A cage rotor has to sit on a spindle shaft at 30,000 rpm, pass 16.7 Nm, and still come off undamaged whenever the front bearings are changed. Design the sleeve between the two. Service has a hand oil pump with an M5 connection.

Measure rearward from the shaft's 48 mm shoulder, where the sleeve stops. The shaft is 46.04 mm across up to 14 mm, and 45.84 mm from 15 to 214 mm. The sleeve goes on from the rear, and its room ends at 216 mm.

The rotor's parts have 51 mm bores: a support ring at 1–7 mm, the core at 17–177 mm, and a second support ring at 187–193 mm that needs a stop behind it. Copper rings of 52 mm bore lie at 7–15 and 179–187 mm. All this is slid on from the front as one unit, at 200 °C. The whole must pass a 76 mm stator bore. We need 300 a year.

The rotor must hold by friction and yet come off, so the sleeve grips the shaft only at its ends. The bore is 46 mm, and 45.8 mm in the last 13 mm, each 0.04 mm under its seat. Between the two grips there is 0.08 mm all round for oil. Under pressure the oil widens the sleeve and pushes it rearward on a step of π/4 × (46² − 45.8²) = 14 mm².

Two M5 ports open into that space, opposite each other for balance. The pump goes on one; the other lets the air out and is then plugged, or no pressure builds. Both ports are empty again before the spindle runs, since a plug on one side would upset the balance. They need depth of thread, so they sit in a 62 mm boss, 21 mm long, which also stops the rotor.

Under the core and the rear support ring the wall is 2.5 mm with no shaft behind it, and the core's bore grows at speed. The seat there is 51.07 mm, an interference of 0.07 mm. At 200 °C the bores grow by 51 × 12e-6 × 180 = 0.11 mm, enough to slide on. The front support ring has the shaft behind it and gets 51.04 mm. A 2 mm run-out parts the two seats, and its sloping rear flank leads the core on.

The sleeve is turned from 42CrMo4, and its seats are ground.

The model, in CadQuery:

```python
"""Rotor sleeve. Its axis is Y, and y counts forward from its rear end, so the shaft's shoulder is at y = 214."""

import cadquery as cq

SLEEVE_L, SLEEVE_LAND, SLEEVE_STEPS, SHRINK = 214, 14, (45.8, 46), 0.04  # a stepped fit: oil pressed in between the lands frees the rotor for a change of bearings
STACK_L = 160
ROTOR_BORE = 51
STAND_OFF = 2  # the end rings stand clear of the core, so that the room inside them vents between the bars
SUPPORT_L = 14
SLEEVE_BOSS_D = 62
SLEEVE_BOSS_L = 21
CORE_SHRINK = 0.07  # keeps the core and the rear support ring tight past the top speed, where the shaft does not back the sleeve
CORE_SEAT, SUPPORT_SEAT = ROTOR_BORE + CORE_SHRINK, ROTOR_BORE + SHRINK
CORE_SEAT_END = SLEEVE_BOSS_L + SUPPORT_L + STAND_OFF + STACK_L + STAND_OFF
RUN_OUT_Y, RUN_OUT_WIDTH, RUN_OUT_ROOT = CORE_SEAT_END + 1, 2, 50.4  # parts the two ground seats inside the front end ring; its rear flank leads the core on
SLEEVE_OUT = [
    (SLEEVE_BOSS_D, 0),
    (SLEEVE_BOSS_D, SLEEVE_BOSS_L),
    (CORE_SEAT, SLEEVE_BOSS_L),
    (CORE_SEAT, CORE_SEAT_END),
    (RUN_OUT_ROOT, RUN_OUT_Y),
    (RUN_OUT_ROOT, RUN_OUT_Y + RUN_OUT_WIDTH),
    (SUPPORT_SEAT, RUN_OUT_Y + RUN_OUT_WIDTH),
    (SUPPORT_SEAT, SLEEVE_L - 1),
    (ROTOR_BORE - 1, SLEEVE_L),
]
SLEEVE_BORE = [
    (SLEEVE_STEPS[0], 0),
    (SLEEVE_STEPS[0], SLEEVE_LAND - 1),
    (SLEEVE_STEPS[1], SLEEVE_LAND),
    (SLEEVE_STEPS[1], SLEEVE_L),
]
OIL_PORT_D, OIL_PORT_Y = 5, SLEEVE_LAND + 2.5  # M5 x 0.8, threaded through the wall

sleeve = (
    cq.Workplane("XY")
    .polyline([(d / 2, y) for d, y in SLEEVE_OUT + SLEEVE_BORE[::-1]])
    .close()
    .revolve(360, (0, 0, 0), (0, 1, 0))
)

# one drill along z opens both oil ports
oil_ports = (
    cq.Workplane("XY")
    .center(0, OIL_PORT_Y)
    .circle(OIL_PORT_D / 2)
    .extrude(SLEEVE_BOSS_D, both=True)
)

result = sleeve.cut(oil_ports)
```
